Inside a robot's wrist, this shaft takes the twist drive from a belt pulley to a mitre gear. Along its axis from the wrist centre, the gear has a 10 mm keyed bore from 10 to 21.8 mm; two ball bearings, 12 x 24 x 6, sit at 22 to 28 and 64 to 70, with shims of 0.2 mm, 12 x 16, on the side of each toward the wrist centre; a lip seal for a 16 mm track lies at 60.5 to 63.5, with its lip at 61.1 to 61.7; and the pulley, 10 mm bore with a key, runs from 70 to 86. It turns at up to 5,100 rpm and carries 2 N m at most, with grease on the gear's side only, and 1,200 are needed a year.

Torque is small: 2 N m in a 10 mm end gives 16 x 2,000 / (π x 10³) = 10 N/mm² before the keyway. The neighbours' bores set the diameters, and C45 is strong enough throughout.

The shaft is turned, 75 mm long, then ground on its seats. Both ends are 9.98 mm, so gear and pulley slide on, each with a 3 x 8 key and an M4 thread for an end screw. The journals are 12.005 mm, a light press fit for the inner rings that turn with the shaft.

Between the bearings a 16 mm collar does two jobs. Its ends are the shoulders that set the bearings' distance, together with the outer bearing's shim, and near the pulley it is the seal's track. That stretch is hardened before grinding, because the lip would wear a groove in soft steel. Its end tapers to 14.5 mm next to the outer bearing and leads the lip on without a cut.

No grinding wheel leaves a sharp corner, and the wheel's radius would hold the outer shim off its shoulder, so each journal has a relief groove beside the collar, 1 mm wide and 0.1 mm deep. It is no deeper because the outer shim lies over it: a groove of 0.2 mm would let that shim drop 0.2 mm aside, on to the bearing's shield.

The other shim, which sets the gear's mesh, has a 12 mm bore round a 9.98 mm end, so it can slip 1 mm aside and rub on the bearing's shield. The wrist's designer is asked for one of 10 x 16 mm there. It doesn't pass over the gear's key, so the key goes in only when the mesh is right.

CAD program (build123d, mm):

```python
"""Driving bevel shaft."""

from collections import namedtuple
from math import acos, cos, radians, sin, tan
from build123d import *

BASE = Location()
STOCK = 3  # machining allowance on castings
PITCH = {3: 0.5, 4: 0.7, 5: 0.8, 6: 1, 8: 1.25, 10: 1.5, 12: 1.75, 16: 2}
SLIP = 0.04
PRESS = 0.02
WAYS = {"+X": (1, 0, 0), "-X": (-1, 0, 0), "+Y": (0, 1, 0), "-Y": (0, -1, 0), "+Z": (0, 0, 1), "-Z": (0, 0, -1)}
Flat = namedtuple("Flat", "at width height over", defaults=[STOCK + 1])
Bore = namedtuple("Bore", "at d depth lead over cored", defaults=[0, 1, 0])
Pocket = namedtuple("Pocket", "at width height radius depth over", defaults=[1])
Track = namedtuple("Track", "at bore outside depth over", defaults=[1])
Groove = namedtuple("Groove", "at inner outer half run radius depth over", defaults=[1])
Holes = namedtuple("Holes", "at spots d depth kind through seat over", defaults=["drill", True, None, 1])


def side(way, x=0, y=0, z=0):
    """A place at x, y, z whose z points that way. Its x is the piece's x, or the piece's y if it looks along x."""
    return Plane((x, y, z), x_dir=(0, 1, 0) if "X" in way else (1, 0, 0), z_dir=WAYS[way]).location


def up(z):
    return Pos(0, 0, z)


def polar(r, angle):
    return r * cos(radians(angle)), r * sin(radians(angle))


def corners_of(width, height):
    return [(i * width / 2, j * height / 2) for i, j in ((1, 1), (-1, 1), (-1, -1), (1, -1))]


def tapped(at, spots, size, depth, through=False):
    return Holes(at, spots, size, depth, "tap", through)


def eased(points):
    """Corners (x, y, edge) as (start, middle, end): a positive edge is a chamfer, a negative one a radius with its middle."""
    out = []
    for k, point in enumerate(points):
        here, edge = Vector(point[:2]), point[2] if len(point) > 2 else 0
        back, on = ((Vector(points[(k + step) % len(points)][:2]) - here).normalized() for step in (-1, 1))
        half = acos(max(-1, back.dot(on))) / 2
        reach = edge if edge >= 0 else -edge / tan(half)
        middle = here + (back + on).normalized() * (edge - edge / sin(half)) if edge < 0 else None
        out.append((here + back * reach, middle, here + on * reach))
    return out


def contour(points):
    """A sketch through corners (x, y, edge)."""
    bends, edges = eased(points), []
    for (start, middle, end), following in zip(bends, bends[1:] + bends[:1]):
        if middle is not None:
            edges.append(Edge.make_three_point_arc(start, middle, end))
        elif (end - start).length > 1e-6:
            edges.append(Edge.make_line(start, end))
        edges.append(Edge.make_line(end, following[0]))
    sketch = Face(Wire(edges))
    return sketch if sketch.normal_at().Z > 0 else -sketch


def radii(profile):
    return [(d / 2, *rest) for d, *rest in profile]


def turn(profile, at=BASE, mode=Mode.ADD):
    """Revolves corners (diameter, z, edge) about the z of a place."""
    revolve(at * Plane.XZ.location * contour(radii(profile)), Axis.Z.located(at), mode=mode)


def ring(bore, outside, z0, z1, edge=0):
    return [(bore, z0, edge if bore else 0), (outside, z0, edge), (outside, z1, edge), (bore, z1, edge if bore else 0)]


def oblong(width, height, radius=0):
    return contour([(x, y, -radius) for x, y in corners_of(width, height)])


def slot(length, width):
    with BuildSketch(mode=Mode.PRIVATE) as sketch:
        SlotOverall(length, width)
    return sketch.face()


def band(inner, outer, half, run, radius):
    """A sketch between two radii, half degrees to either side of +x. Its ends run straight on, and have round corners."""
    corners = []
    with BuildSketch(mode=Mode.PRIVATE) as sketch:
        with BuildLine():
            arcs = [ThreePointArc(polar(r, -half), (r, 0), polar(r, half)) for r in (inner, outer)]
            for end, way in ((0, -1), (1, 1)):
                corners += [arc @ end + Vector(polar(run, way * (half + 90))) for arc in arcs]
                Polyline([arcs[0] @ end, *corners[-2:], arcs[1] @ end] if run else corners[-2:])
        make_face()
        fillet([sketch.vertices().sort_by_distance(corner)[0] for corner in corners], radius)
    return sketch.face()


def pad(sketch, at, height, taper=0, mode=Mode.ADD):
    extrude(at * sketch, height, taper=taper, mode=mode)


def hole_profile(h):
    mouth = [(h.seat[0], h.over), (h.seat[0], -h.seat[1]), (h.d, -h.seat[1])] if h.seat else [(h.d, h.over)]
    if h.through or h.kind == "drill":
        return [(0, h.over), *mouth, (h.d, -h.depth), (0, -h.depth)]
    if h.kind == "point":
        return [(0, h.over), *mouth, (h.d, -h.depth), (0, -h.depth - h.d / 2 / tan(radians(70)))]
    core, floor = (h.d - PITCH[h.d], h.depth + 2 * PITCH[h.d]) if h.kind == "tap" else (h.d - 0.2, h.depth + 1)
    return [(0, h.over), *mouth, (h.d, -h.depth), (core, -h.depth), (core, -floor), (0, -floor - core / 2 / tan(radians(70)))]


def machine(cuts):
    """Takes machined features off the part that is being built."""
    tools = []
    for cut in cuts.values() if isinstance(cuts, dict) else cuts:
        with BuildPart(mode=Mode.PRIVATE) as tool:
            if isinstance(cut, Flat):
                pad(oblong(cut.width, cut.height), BASE, cut.over)
            elif isinstance(cut, Pocket):
                pad(slot(cut.width, cut.height) if 2 * cut.radius == cut.height else oblong(cut.width, cut.height, cut.radius), up(-cut.depth), cut.depth + cut.over)
            elif isinstance(cut, Track):
                turn(ring(cut.bore, cut.outside, -cut.depth, cut.over))
            elif isinstance(cut, Groove):
                pad(band(cut.inner, cut.outer, cut.half, cut.run, cut.radius), up(-cut.depth), cut.depth + cut.over)
            elif isinstance(cut, Bore):
                mouth = [(cut.d + 2 * cut.lead, cut.over), (cut.d + 2 * cut.lead, 0), (cut.d, -cut.lead)] if cut.lead else [(cut.d, cut.over)]
                turn([(0, cut.over), *mouth, (cut.d, -cut.depth), (0, -cut.depth)])
            else:
                turn(hole_profile(cut))
        tools += [cut.at * Pos(x, y) * tool.solid() for x, y in (cut.spots if isinstance(cut, Holes) else [(0, 0)])]
    add(tools, mode=Mode.SUBTRACT)


Key = namedtuple("Key", "width top way")  # DIN 6885: the key's width, how far it and its way in the hub reach from the axis
KEYS = {22: Key(6, 13.5, 13.8), 11: Key(4, 7, 7.3), 10: Key(3, 6.2, 6.4)}
BEARINGS = {"686": (6, 13, 5), "6901": (12, 24, 6), "6808": (40, 52, 7), "6812": (60, 78, 10), "32912": (60, 85, 17)}  # bore, outside, width
JOURNAL = BEARINGS["6901"][0] + PRESS / 4
PULLEY_SEAT, GENERATOR_SEAT, SHAFT_END, KEY_LENGTH, KEY_FROM_END = 70, 44, 85.5, 8, 7.5
COLLAR = 16
RELIEF_WIDTH, RELIEF_DEPTH = 1, 0.1  # the grinding wheel runs out here, beside the collar; no deeper, or the outer shim drops aside on to the shield


def key_place(z):
    return side("+X", KEYS[10].top - 3, 0, z) * Rot(0, 0, 90)


def key_seat(z):
    return Pocket(key_place(z) * up(2), KEY_LENGTH, 2.97, 2.97 / 2, 2)  # P9


BEVEL_FACE = 10
BEVEL_BACK = 21.8
SHIM = 0.2
BEVEL_SHAFT_START = BEVEL_FACE + 0.5
BEVEL_KEY = BEVEL_SHAFT_START + 6


def bevel_shaft(end):
    """Keyed ends, two journals, and the collar between the bearings."""
    seat, width = PULLEY_SEAT if end == SHAFT_END else GENERATOR_SEAT, BEARINGS["6901"][2]
    near, far, stub, relief = BEVEL_BACK + SHIM, seat - width - SHIM, 10 - SLIP / 2, JOURNAL - 2 * RELIEF_DEPTH
    return [(0, BEVEL_SHAFT_START), (stub, BEVEL_SHAFT_START, 0.5), (stub, near + 0.5), (JOURNAL, near + 0.5, 0.3), (JOURNAL, near + width - RELIEF_WIDTH),
            (relief, near + width - RELIEF_WIDTH), (relief, near + width), (COLLAR, near + width, 0.5), (COLLAR, far - 1.8), (COLLAR - 1.5, far), (relief, far),
            (relief, far + RELIEF_WIDTH), (JOURNAL, far + RELIEF_WIDTH), (JOURNAL, seat - 0.5, 0.3), (stub, seat - 0.5), (stub, end, 0.5), (0, end)]


def bevel_cuts(end):
    return [key_seat(BEVEL_KEY), key_seat(end - KEY_FROM_END), tapped(side("-Z", z=BEVEL_SHAFT_START), [(0, 0)], 4, 10), tapped(up(end), [(0, 0)], 4, 10)]


end = SHAFT_END
profile = bevel_shaft(end)
cuts = bevel_cuts(end)

with BuildPart() as piece:
    turn(profile)
    if cuts:
        machine(cuts)

result = piece.part
```
